At the tip of each arm that guides a mower's reciprocating knife, a small bearing must hold the knife in place and press on its back, 900 double strokes a minute in dust and plant sap. The arm is 3 or 6 mm thick with a 14 mm hole, and its near face stands 13 mm above the knife; a hardened stud of 9.92 mm diameter, pressed 2.8 mm deep into the knife, rises 9 mm from it and must stay caught if it works loose. The arm turns 7° each way on the stud and presses with 160 N, in the worst case 2.3 kN, and 480 bearings are needed a year.

Steel rubs on steel here with hardly any grease, so the surface must be hard and the core tough. 16MnCr5 is turned, case hardened and ground.

The 20 mm body is 13 mm long and fills the space between arm and knife. Its end ring, about 190 mm² inside the chamfers, presses on the knife: 0.8 MPa in normal work and 12 MPa at 2.3 kN.

The bore is 10 mm, which gives the stud 0.08 mm of play. It is blind, to keep a loose stud caught. A bore as deep as the body is long, 13 mm, would miss that need by 2.2 mm: the stud would have about 5 mm of room above it, more than its 2.8 mm of grip in the knife. A loose stud could then leave the knife, which would slide free of the arm and could let the stud drop out. So the bore is only 9.5 mm deep, not counting the drill's point. The 9 mm stud has about 1.5 mm of room, 0.5 mm in the bore and 1 mm in the drill's point, and 2.8 - 1.5 = 1.3 mm of it stays in the knife.

Above the shoulder a 14.03 mm spigot is pressed into the arm's hole. It is 6 mm long, flush with the thick arms and 3 mm proud of the thin ones, so one part serves both.

The part in CadQuery (millimetres):

```python
"""Guide bush. z = 0 is the shoulder under the arm."""

import cadquery as cq

PRESS = 0.03
GUIDE_BUSH_H = 13
LOWER_ARM_T = 6

GUIDE_BORE = 10
BORE_DEPTH = 9.5  # without the drill's point; a loose stud meets the bore's end before it can leave the knife
GUIDE_SEAT = 14

bore, seat, end = GUIDE_BORE / 2, (GUIDE_SEAT + PRESS) / 2, BORE_DEPTH - GUIDE_BUSH_H

result = (
    cq.Workplane("XZ")
    .polyline([
        (bore, -GUIDE_BUSH_H + 0.5),
        (bore + 0.5, -GUIDE_BUSH_H),
        (10 - 0.5, -GUIDE_BUSH_H),
        (10, -GUIDE_BUSH_H + 0.5),
        (10, 0),
        (seat, 0),
        (seat, LOWER_ARM_T - 0.5),
        (seat - 0.5, LOWER_ARM_T),
        (0, LOWER_ARM_T),
        (0, end + 0.6 * bore),
        (bore, end),
    ])
    .close()
    .revolve(360, (0, 0, 0), (0, 1, 0))
)
```
